A robot's cast column has a service window on its near side, over the shoulder's bearings. Design the cover that keeps spatter and dust out and follows the column's shape.

Datum: the column's axis at floor level; angles from straight out to the near side. The column is a cone, 213 mm in radius at the floor and narrowing 7° a side, with its top at z 778. The window is about 86 mm wide, z 470 to 742.

M5 threads in the column:
- Towards the front: 36° at z 749, 40° at 688, 29° at 593 and at 430.
- Towards the rear: 18° at 430, 24° at 584, 34° at 755.

Keep clear of a lifting eye at 46° front, up to z 570, of its cast boss from 32.5° front, up to z 522, and of a lug from 24° rear, up to z 496. The column's top front corner slopes from x −135, z 700 to x −82, z 783, with a 55 mm rounding.

No load but handling. 300 a year.

A cone unrolls flat, so the whole outline and all seven holes can be laser-cut in 1.5 mm DC01 before the sheet is rolled to shape. No forming tool is needed.

The cover spans 108° and runs from z 418 to 777, 1 mm under the column's top. That is much more than the window, but it reaches the threads and gives the sheet enough curve to keep its shape.

Three corners are cut away:
- At the front, below z 606 and beyond 32°, for the lifting eye, its boss and a hook.
- At the rear, below z 500 and beyond 22°, for the lug.
- At the top front, along a curve that follows the column's rounded corner.

The holes are 6 mm for M5 screws, which leaves half a millimetre all round for the rolling and for the casting's own error.

The part in CadQuery (millimetres):

```python
"""Near side cover. Z runs up the axis of the column (here the turret) from the floor.
Angles count from +X, the rear: straight out to the near side is -90, and the front is -180."""

from math import cos, radians, sin, tan
import cadquery as cq


def polar(radius, angle):
    return radius * cos(radians(angle)), radius * sin(radians(angle))


CONE_R = 213
CONE_ANGLE = 7
TURRET_TOP = 778
COVER_T, COVER_GAP = 1.5, 0.15
LUG_TOP = 492
SIDE_COVER_SCREWS = [(-126, 749), (-130, 688), (-119, 593), (-119, 430), (-72, 430), (-66, 584), (-56, 755)]


def cone_radius(z):
    return CONE_R - z * tan(radians(CONE_ANGLE))


def on_cone(angle, z, lift=0):
    """The plane that touches the turret's cone there."""
    normal = cq.Vector(*polar(cos(radians(CONE_ANGLE)), angle), sin(radians(CONE_ANGLE)))
    origin = cq.Vector(*polar(cone_radius(z), angle), z) + normal * lift
    return cq.Plane(origin, cq.Vector(*polar(1, angle + 90), 0), normal)


def cone_sector(start, end, z0, z1, lift, thickness=COVER_T):
    """Sheet that lies on the cone between two angles and two heights."""
    corners = [(z0, lift), (z0, lift + thickness), (z1, lift + thickness), (z1, lift)]
    origins = [on_cone(0, z, height).origin for z, height in corners]
    return (
        cq.Workplane("XZ")
        .polyline([(p.x, p.z) for p in origins])
        .close()
        .revolve(end - start, (0, 0, 0), (0, 1, 0))
        .rotate((0, 0, 0), (0, 0, 1), start)
    )


cover = cone_sector(-149, -41, 418, TURRET_TOP - 1, COVER_GAP)
for start, end, top in ((-150, -122, 606), (-68, -40, LUG_TOP + 8)):      # round the eyebolt and the lug
    cover = cover.cut(cone_sector(start, end, 410, top, -3, 8))

corner = (
    cq.Workplane(on_cone(-136, TURRET_TOP, 10))
    .moveTo(-30, 30)
    .lineTo(22, 30)
    .lineTo(22, 0.5)
    .threePointArc((-8, -12), (-22.5, -44))
    .lineTo(-30, -44)
    .close()
    .extrude(-25)
)
cover = cover.cut(corner)

for angle, z in SIDE_COVER_SCREWS:
    screw = cq.Workplane(on_cone(angle, z, COVER_GAP + COVER_T + 1)).circle(6 / 2).extrude(-(COVER_T + 2))
    cover = cover.cut(screw)

result = cover
```
